Under the big belt pulley of a turntable we need one part with two jobs. It keeps the belt from working down off the teeth, and it shows a light sensor how far the table has turned.

Radii are from the table's axis, heights from the pulley's underside, in mm.

- Pulley: four M3 threads on a 102 circle, at 45° to the axes. The belt's back runs at radius 58.4.
- Sensor: a fork with a 5 mm gap, centred 0.76 below the pulley. Its beam is parallel to the axis at radius 63.5; the fork's floor is at radius 69.
- Spindle: 68 across, below the pulley.
- Fixed parts below: an arm 3.96 down, and the crowns of two screw heads 1.76 down, inside radius 45.3.

The table turns at 45°/s. The controller must notice within 0.12 s that it has stalled or slipped. The belt only brushes the part. Yearly need: 50.

Both jobs fit in one flat ring, laser cut from 1.52 aluminium sheet and anodised. Its outside diameter of 134 carries it past the beam and leaves 2 mm to the fork's floor.

At 45°/s, a mark every 5° comes after 5 / 45 = 0.11 s, which meets the 0.12 s. That makes 72 slits. Each is 1.6 wide and open at the rim, and runs in to radius 60.5, so that the beam at 63.5 crosses it well clear of its end. The belt's back ends at 58.4. Round the pulley, the belt therefore rubs on a closed band, 2.1 mm wide beyond its back. It crosses the slits only where it runs to and from the motor.

The bore of 93 clears the spindle and leaves the crowns of the fixed screw heads free. Four 3.4 holes take M3 button screws from below. With the sheet, their heads reach 1.52 + 1.65 = 3.17 down, and pass 0.8 above the fixed arm.

The model, in FreeCAD:

```python
"""Belt flange. Origin: on the table's axis, in the ring's underside; the pulley's underside lies on the ring's top, at z = 1.52."""

import math

import FreeCAD as App
import Part
from FreeCAD import Vector


def bolt_circle(d, count, start=0):
    return [(d / 2 * math.cos(a), d / 2 * math.sin(a))
            for a in (math.radians(start + 360 * k / count) for k in range(count))]


SHEET = 1.52
CLEAR = {3: 3.4, 4: 4.5, 5: 5.5}
BELT_FLANGE, BELT_FLANGE_SCREWS = (93, 134), bolt_circle(102, 4, 45)
INDEX_SLIT = (6.5, 1.6)
INDEX_SLITS = 72


def drilled(d, depth, mouths):
    """Holes down from mouths."""
    return [Part.makeCylinder(d / 2, depth, Vector(x, y, z - depth)) for x, y, z in mouths]


# Keeps the belt from working down off the table pulley. A slit is due every 5 degrees, or 0.11 s
(bore, outside), (depth, width) = BELT_FLANGE, INDEX_SLIT
flange = Part.makeCylinder(outside / 2, SHEET)

# One slit along +x, with a round inner end and its open end past the rim
inner = outside / 2 - depth + width / 2
outer = outside / 2 + depth
a = Vector(outer, width / 2, 0)
b = Vector(inner, width / 2, 0)
c = Vector(inner, -width / 2, 0)
d = Vector(outer, -width / 2, 0)
profile = Part.Wire([
    Part.LineSegment(a, b).toShape(),
    Part.Arc(b, Vector(inner - width / 2, 0, 0), c).toShape(),
    Part.LineSegment(c, d).toShape(),
    Part.LineSegment(d, a).toShape(),
])
slit = Part.Face(profile).extrude(Vector(0, 0, SHEET))
slits = [slit.rotated(Vector(0, 0, 0), Vector(0, 0, 1), 360 * k / INDEX_SLITS) for k in range(INDEX_SLITS)]

flange = flange.cut(slits)
flange = flange.cut(drilled(bore, SHEET, [(0, 0, SHEET)]))
flange = flange.cut(drilled(CLEAR[3], SHEET, [(x, y, SHEET) for x, y in BELT_FLANGE_SCREWS]))

result = flange
Part.show(result)
```
